The video antenna of a small quadcopter leaves the canopy at the tail. Your part closes the canopy there and holds the antenna down. Coordinates in mm: x from the craft's centre towards the tail, z from the floor, all on the centre line.

The antenna's soft stem, 2 across, rises rearwards at 23 degrees. The canopy supports its lower half from x 11.0, z 29.5 to x 16.0, z 31.6, in a groove of 1.8 bore. At the stem's inner end, just in front of the groove, is a collar of 2.8. An M1.4 screw comes up from inside the canopy at x 8.2, through a seat at z 33.5, with its tip at z 37.4. Behind the groove the canopy's skin falls from z 30.2 at x 16 to 23.2 at x 21.

In a crash the 1.4 g antenna pulls with 2 N. 20,000 a year, please.

One screw has to hold both this part and the stem, so I use the part as a lever. It tips on the front edge of its post, which stands on the seat 1.6 mm in front of the screw's axis. The stem pushes back square to its own slope, through the middle of the jaw, on a line that passes 5.2 mm from that edge, so at most 1.6 / 5.2 = 0.31 of the screw's pull reaches the stem. The feet rest on the canopy's skin behind x 17.8; they take knocks from above, but can't press the jaw down.

The jaw mirrors the canopy's groove: a 1.8 mm bore, 5.4 mm long, which squeezes the soft stem by a tenth. A gap of 0.2 mm between the jaws makes sure that they close on the stem and not on each other. The collar can't pass the jaws, so the 2 N pull doesn't depend on friction.

Above the jaw the part is a strap 7.6 mm wide. A slot splits it into a fork, and the stem rises between the tines. The slot also lets the mould reach the back of the jaw from above, so a straight pull is enough. PP, injection moulded, gives tines that flex when the tail is knocked.

The part in build123d (millimetres):

```python
"""Tail guard."""

import functools
import math
from build123d import *

DRAFT = 1
PILOT_D = 1.1
TIP_ROOM = 0.5  # under a screw in a blind hole
SCREW_LENGTHS = {"Motor screw": 3, "Visor screw": 4, "Canopy screw": 5, "Stack screw": 6}
SPINE = [(-28, 14), (-26.9, 22.5), (-25.2, 29), (-22.2, 36), (-17.3, 41.6), (-10.5, 43.5), (-3, 43.3), (4, 40.8), (10, 36.4), (16, 30.2), (21, 23.2), (25.3, 14)]
CREASE = [(-24.8, 14), (-24, 22.5), (-23, 28.5), (-21.3, 34), (-18, 38.3), (-11, 39.5), (-4, 38.7), (2.5, 37.1), (8, 34.4), (13.3, 29.8), (17.6, 23), (21.5, 14)]
CREASE_Y = 10
SHOULDER = (26, 0.6, 0.3)  # y of its far edge, and the crease's scale there in x and z
TRIM_EDGE = 0.5
GUARD_LIFT = (1.6, 3.1)  # its strap's underside and top, off the crown
GUARD_FRONT = (40.3, 41.6)  # underside and top where the strap runs level
GUARD_PLAN = [(5.9, 0, 3), (7, 3.8, 1), (22.4, 3.8, 0.5), (22.4, 0, 0)]
GUARD_END = [(17.4, 25.6), (23, 29.4)]
GUARD_SLOT = (3.6, 10.3, 36.6)  # width, and x and z of its front end; the stem rises through it
GUARD_FOOT_X = 17.8
GUARD_SCREW = (8.2, 0, 32.4)
TRIM_POST = (3, 1.1)  # the second is the thickness of the canopy's floor between the screw's head and this part's post; the first isn't used here
ANTENNA_AT = (19.2, 0, 33)
ANTENNA_RISE = 23
STEM = (2, -9.7, 8.8)  # diameter, from, to
STEM_COLLAR = (2.8, 0.8)  # at the sleeve's inner end, in front of the jaws
JAWS = (STEM[1] + STEM_COLLAR[1], -3.5)  # from and to, along the stem
JAW_BORE = 1.8  # squeezes the stem's soft sleeve by a tenth
JAW_GAP = 0.2
JAW_W = 3.2
JAW_REACH = 8  # behind the screw
JAW_T = 1.9  # from the stem's axis to a jaw's back


def rounded(corners):
    """A face through corners (u, v, radius)."""
    face = Face(Wire.make_polygon([c[:2] for c in corners]))
    for u, v, r in corners:
        if r:
            face = face.fillet_2d(r, [face.vertices().sort_by_distance((u, v, 0))[0]])
    return face if face.normal_at().Z > 0 else -face


def both_sides(half):
    """The corners of a plan that is symmetric about y = 0, from its +y half."""
    return half + [(x, -y, *rest) for x, y, *rest in half[-2:0:-1]]


def polar(r, angle):
    return r * math.cos(math.radians(angle)), r * math.sin(math.radians(angle))


def hang(face, top, bottom):
    """The face as a wall or post from top to bottom, with draft towards the bottom."""
    return Solid.extrude_taper(Pos(0, 0, top) * -face, (0, 0, bottom - top), DRAFT)


def sideways(face, y0, y1):
    """A face drawn in (x, z), pushed along y."""
    return Solid.extrude(Plane.XZ.offset(-y0) * face, (0, y1 - y0, 0))


def over(profile, plan, top):
    """All between a side profile (x, z) and the height top that lies within the plan, with draft towards the bottom."""
    (x0, z0), (x1, z1) = profile[0], profile[-1]
    outline = Wire.make_polygon([(x0 - 5, z0), *profile, (x1 + 5, z1), (x1 + 5, top + 1), (x0 - 5, top + 1)])
    with BuildPart() as body:
        add(hang(plan, top, min(z for _, z in profile) - 1))
        add(sideways(Face(outline), -20, 20), mode=Mode.INTERSECT)
    return body.part


def between(x0, x1, width, y=0):
    return block((x0 + x1) / 2, y, x1 - x0, width)


def block(x, y, length, width, angle=0):
    return Pos(x, y) * Rot(0, 0, angle) * Face.make_rect(length, width)


def pin(x, y, d, z0, z1):
    return Solid.make_cylinder(d / 2, z1 - z0, Plane((x, y, z0)))


ANTENNA = Plane(ANTENNA_AT, x_dir=(0, 1, 0), z_dir=(polar(1, ANTENNA_RISE)[0], 0, polar(1, ANTENNA_RISE)[1]))


def shifted(points, by):
    """An open curve's points, moved square to it: outward for a curve that runs clockwise."""
    out = []
    for k, (u, v) in enumerate(points):
        (u0, v0), (u1, v1) = points[max(k - 1, 0)], points[min(k + 1, len(points) - 1)]
        step = by / math.hypot(u1 - u0, v1 - v0)
        out.append((u - (v1 - v0) * step, v + (u1 - u0) * step))
    return out


def steps(points):
    """Parameters for splines through rows like this one, so that a loft's lines run from point to point."""
    run = [0]
    for a, b in zip(points, points[1:]):
        run.append(run[-1] + math.dist(a, b))
    return run


@functools.cache
def crown(lift=0.0):
    """The arched top of the canopy with its two shoulders, lift outside its skin."""

    def section(points, y):
        arch = Edge.make_spline([(x, y, z) for x, z in points], parameters=steps(SPINE))
        return Wire([arch, Edge.make_line(arch @ 1, arch @ 0)])

    far_y, sx, sz = SHOULDER
    y, base = CREASE_Y + 0.65 * lift, CREASE[0][1]
    crease = shifted(CREASE, 0.8 * lift)
    far = shifted([(x * sx, base + (z - base) * sz) for x, z in CREASE], 1.5 * lift)
    with BuildPart() as body:
        add(Solid.make_loft([section(crease, -y), section(shifted(SPINE, lift), 0), section(crease, y)]))
        add([Solid.make_loft([section(crease, side * y), section(far, side * far_y)]) for side in (-1, 1)])
    return body.part


def by_stem(along, up):
    """The place (x, z) so far along the antenna's axis and above it."""
    x, _, z = ANTENNA.from_local_coords((0, up, along))
    return x, z


def jaw_bore():
    return Solid.make_cylinder(JAW_BORE / 2, JAWS[1] - JAWS[0] + 1, ANTENNA.offset(JAWS[0] - 0.5))


def jaw_plan(width):
    """A slot from the guard's screw to behind the jaws."""
    with BuildSketch() as plan:
        with Locations((GUARD_SCREW[0] + JAW_REACH / 2, 0)):
            SlotCenterToCenter(JAW_REACH, width)
    return plan.face()


def upright(face, z0=15, z1=55):
    return Solid.extrude(Pos(0, 0, z0) * face, (0, 0, z1 - z0))


def top_edges(blank):
    """The edges between a trim piece's arched top and its upright sides."""
    top = blank.faces().filter_by(lambda f: f.normal_at().Z > 0.2).sort_by(SortBy.AREA)[-1]
    return top.edges().filter_by(lambda e: e.bounding_box().max.Z > blank.bounding_box().min.Z + 0.1)


def guard_blank():
    """The tail guard as seen from above, full down to the canopy: a fork, with the upper jaw's back at the bottom of its slot."""
    width, x, z = GUARD_SLOT
    back = [(x, z), by_stem(JAWS[1], JAW_T), by_stem(JAWS[1], -4), (by_stem(JAWS[1], -4)[0] + 0.2, 21)]
    with BuildPart() as blank:
        add(upright(rounded(both_sides(GUARD_PLAN)), 22))
        add(crown(GUARD_LIFT[1]), mode=Mode.INTERSECT)
        fillet(top_edges(blank.part), TRIM_EDGE)
        split(bisect_by=Plane.XY.offset(GUARD_FRONT[1]), keep=Keep.BOTTOM)
        add(over(back, between(x, GUARD_END[1][0] + 1, width + 0.4), GUARD_FRONT[1] + 1), mode=Mode.SUBTRACT)
    return blank.part


def guard_jaw():
    """The guard's post and, behind it, the upper jaw."""
    step = by_stem(JAWS[0], 2.7)
    underside = [(step[0] - 0.05, GUARD_SCREW[2] + TRIM_POST[1]), step, by_stem(JAWS[0], JAW_GAP / 2), by_stem(JAWS[1] + 1, JAW_GAP / 2)]
    with BuildPart() as jaw:
        add(over(underside, jaw_plan(JAW_W + 0.3), GUARD_FRONT[1]))
        add(jaw_bore(), mode=Mode.SUBTRACT)
    return jaw.part


def guard_room():
    """The canopy, the air between it and the guard's strap, and the screw's hole."""
    x, y, z = GUARD_SCREW
    with BuildPart() as room:
        add(crown(GUARD_LIFT[0]))
        add(upright(block(GUARD_FOOT_X + 5, 0, 10, 10)), mode=Mode.SUBTRACT)  # its feet
        add(upright(block(14, 0, 20, 9), z1=GUARD_FRONT[0]), mode=Mode.INTERSECT)
        add(sideways(Face(Wire.make_polygon([GUARD_END[0], (GUARD_END[0][0], 16), (GUARD_END[1][0] + 1, 16), GUARD_END[1]])), -5, 5))
        add(crown())
        add(guard_jaw(), mode=Mode.SUBTRACT)
        add(pin(x, y, PILOT_D, z, z + SCREW_LENGTHS["Canopy screw"] + TIP_ROOM))
    return room.part


with BuildPart() as guard:
    add(guard_blank())
    add(guard_room(), mode=Mode.SUBTRACT)

result = guard.part
```
